The lower half of a toy robot's head is yours. It sits on the torso, turns by hand and lifts off. Measure heights from its underside and radii from the vertical axis.

Beneath is a flat torso top of 19.2 mm radius with a central socket, 10.3 mm across and 1 mm deep. A magnet below the socket attracts a loose 6 mm ball that you house on the axis. The ball's cap has a plug 6.56 mm across and 1 mm long, and a flange 8.8 mm across.

The dome above meets you at 7.4 mm, where both are 24.8 mm in outside radius. It has a rebate of 23.5 mm radius, 1 mm deep, ending at a ledge 1.1 mm wide.

The arms swing past on both sides. Their corners reach a height of 2.8 mm at 22.4 mm from the axis and 4.1 mm at 24 mm.

A child may lean on the head with 110 N; the ball must stay inside. 100,000 a year.

The swinging arms shape the outside. From a neck of 19.3 mm radius the wall rises outward at about 48 degrees. At 22.4 mm radius it is 3.4 mm up, just above the arm's corner at 2.8. A smaller neck would give more room, but a wide flat stands steadier.

The seam lies on the widest line, so the bowl moulds in a straight pull, in ABS for welding. A tongue 1 mm wide and 1 mm high enters the dome's rebate with 0.12 mm of play, and carries the weld bead on its top, hidden from outside.

A stub 10 mm across and 0.9 mm high guides the turning and stays off the socket's floor. The ball's chamber, 6.5 mm wide, starts right above the stub, behind 1 mm of plastic, and is 7.5 mm deep with its cap on. Six ribs run from it to the sloping wall and stiffen the 1.6 mm floor against the child's push.

CAD program (CadQuery, mm):

```python
"""Head bowl."""

import math
import cadquery as cq

WALL = 1.6
SKIN = 1.0  # wall over a ball magnet, at the thinnest point of its rounded seat
RIB, RIB_ROOT = 1.0, 1.15
INSIDE_R, ROOT_R = 0.8, 0.4  # inside corners, and the roots of walls and bosses
DRAFT = 1  # degrees
FINE_DRAFT = 0.6  # on ribs
PLAY = 0.12  # a side, in step joints and round plugs
TONGUE_H = 1.0  # of a step joint
BEAD_W, BEAD_TIP, BEAD_H = 0.5, 0.1, 0.25  # energy director: welding melts it flat, and the seam closes by its height
LEAD_IN = 0.3
BALL_D = 6  # loose: it rolls over to suit the magnet below the socket
CHAMBER_D, CHAMBER_H, SEAT_R = BALL_D + 0.5, BALL_D + 1.5, 2.8
PLUG_H = 1.0
CASING_H = SKIN + CHAMBER_H + PLUG_H  # from the outside of the skin to the mouth that the cap closes
CASING_TAPER = 2 * (CHAMBER_H + PLUG_H) * math.tan(math.radians(DRAFT))
MOUTH_D = CHAMBER_D + CASING_TAPER
CASING_D = MOUTH_D + 2 * RIB
CASING_ROOT_D = CASING_D + CASING_TAPER
GUSSETS, GUSSET_R, GUSSET_END_H = 6, 20.2, 1.6  # they carry a push from a casing out to the wall
STUB_D, STUB_H = 10, 0.9
STUB = -STUB_H  # how far behind its joining face the skin over a magnet begins
DIMPLE_D, DIMPLE_H = 2.4, 0.5  # the stump of a pin gate lies sunk in it
DIMPLE_AT = (3.4, 0, STUB)  # in the thick rim of a stub
HEAD_H = 27
NECK_R, NECK_EDGE_R = 19.3, 1
BRIM, BRIM_R = (25.5, 6.8), 3.5
CROWN_R, CROWN_ARC = 21, 35
HEAD_STEP_R = 23.5


def brim_centre():
    """The centre of the brim's rounding, between the flank of the dome and the side of the bowl."""
    arc = math.radians(CROWN_ARC)
    outward = cq.Vector(math.sin(arc), math.cos(arc))
    crown_end = cq.Vector(0, HEAD_H - CROWN_R) + outward * CROWN_R
    chord = cq.Vector(*BRIM) - crown_end
    flank_r = -chord.dot(chord) / (2 * chord.dot(outward))
    flank_centre = crown_end - outward * flank_r

    side = (cq.Vector(*BRIM) - cq.Vector(NECK_R, 0)).normalized()
    start = cq.Vector(NECK_R, 0) + cq.Vector(-side.y, side.x) * BRIM_R
    gap = start - flank_centre
    b = gap.dot(side)
    along = -b + math.sqrt(b**2 - gap.dot(gap) + (flank_r - BRIM_R) ** 2)
    return start + side * along


BRIM_CENTRE = brim_centre()
HEAD_SEAM_Z = BRIM_CENTRE.y  # a seam on the brim's widest line
TONGUE_TOP = HEAD_SEAM_Z + TONGUE_H
TONGUE_R = HEAD_STEP_R - PLAY

# the side of the bowl rises at this angle
SLOPE = math.atan2(BRIM[1], BRIM[0] - NECK_R)
RUN, RISE = math.cos(SLOPE), math.sin(SLOPE)

# bowl with its tongue
bowl = (
    cq.Workplane("XZ")
    .moveTo(0, 0)
    .lineTo(NECK_R, 0)
    .lineTo(BRIM_CENTRE.x + BRIM_R * RISE, BRIM_CENTRE.y - BRIM_R * RUN)
    .tangentArcPoint((BRIM_CENTRE.x + BRIM_R, HEAD_SEAM_Z), relative=False)
    .lineTo(TONGUE_R, HEAD_SEAM_Z)
    .lineTo(TONGUE_R, TONGUE_TOP)
    .lineTo(0, TONGUE_TOP)
    .close()
    .revolve(360, (0, 0, 0), (0, 1, 0))
    .faces("<Z")
    .edges()
    .fillet(NECK_EDGE_R)
)

# the room inside, one wall within; thickened inside the brim for the step joint
room_r = TONGUE_R - RIB
room = (
    cq.Workplane("XZ")
    .polyline(
        [
            (0, WALL),
            (NECK_R + (WALL * RUN - WALL) / RISE, WALL),
            (room_r, ((room_r - NECK_R) * RISE + WALL) / RUN),
            (room_r, TONGUE_TOP),
            (0, TONGUE_TOP),
        ]
    )
    .close()
    .revolve(360, (0, 0, 0), (0, 1, 0))
    .faces("<Z")
    .edges()
    .fillet(INSIDE_R)
)
bowl = bowl.cut(room)

# an energy director that stands on the round seam
bead = (
    cq.Workplane("XZ", origin=(0, 0, TONGUE_TOP))
    .polyline(
        [
            (TONGUE_R - RIB / 2 - BEAD_W / 2, 0),
            (TONGUE_R - RIB / 2 + BEAD_W / 2, 0),
            (TONGUE_R - RIB / 2 + BEAD_TIP / 2, BEAD_H),
            (TONGUE_R - RIB / 2 - BEAD_TIP / 2, BEAD_H),
        ]
    )
    .close()
    .revolve(360, (0, 0, 0), (0, 1, 0))
)
bowl = bowl.union(bead)

# the tube round a ball magnet, with its rounded root
casing = cq.Solid.makeCone(
    CASING_ROOT_D / 2, CASING_D / 2, CHAMBER_H + PLUG_H, pnt=cq.Vector(0, 0, STUB + SKIN)
)
bowl = (
    bowl.union(cq.Workplane(obj=casing))
    .edges(
        cq.selectors.BoxSelector(
            (-STUB_D / 2, -STUB_D / 2, WALL - PLAY),
            (STUB_D / 2, STUB_D / 2, WALL + PLAY),
            boundingbox=True,
        )
    )
    .fillet(ROOT_R)
)

# a star of ribs, highest at the casing
gusset_top = STUB + CASING_H - ROOT_R
envelope = (
    cq.Workplane("XZ")
    .polyline(
        [
            (0, 0),
            (GUSSET_R, 0),
            (GUSSET_R, WALL + GUSSET_END_H),
            (CASING_D / 2, gusset_top),
            (0, gusset_top),
        ]
    )
    .close()
    .revolve(360, (0, 0, 0), (0, 1, 0))
)
gussets = (
    cq.Workplane("XY", origin=(0, 0, WALL))
    .polarArray(MOUTH_D / 2 + GUSSET_R / 2, 90, 360, GUSSETS)
    .rect(GUSSET_R, RIB_ROOT)
    .extrude(gusset_top - WALL, taper=FINE_DRAFT)
    .intersect(envelope)
)

# the pilot that keeps a joint on its axis, with a lead-in
stub = (
    cq.Workplane("XY", origin=(0, 0, STUB))
    .circle(STUB_D / 2)
    .extrude(STUB_H)
    .faces("<Z")
    .edges()
    .chamfer(LEAD_IN)
)

# the room in the casing; its rounded seat arches the skin
chamber = (
    cq.Workplane(
        obj=cq.Solid.makeCone(
            CHAMBER_D / 2, MOUTH_D / 2, CHAMBER_H + PLUG_H, pnt=cq.Vector(0, 0, STUB + SKIN)
        )
    )
    .faces("<Z")
    .edges()
    .fillet(SEAT_R)
)

# the hollow round a pin gate
dimple = cq.Workplane(
    obj=cq.Solid.makeCone(
        DIMPLE_D / 2, (DIMPLE_D - DIMPLE_H) / 2, DIMPLE_H, pnt=cq.Vector(*DIMPLE_AT)
    )
)

result = bowl.union(gussets).union(stub).cut(chamber).cut(dimple)
```
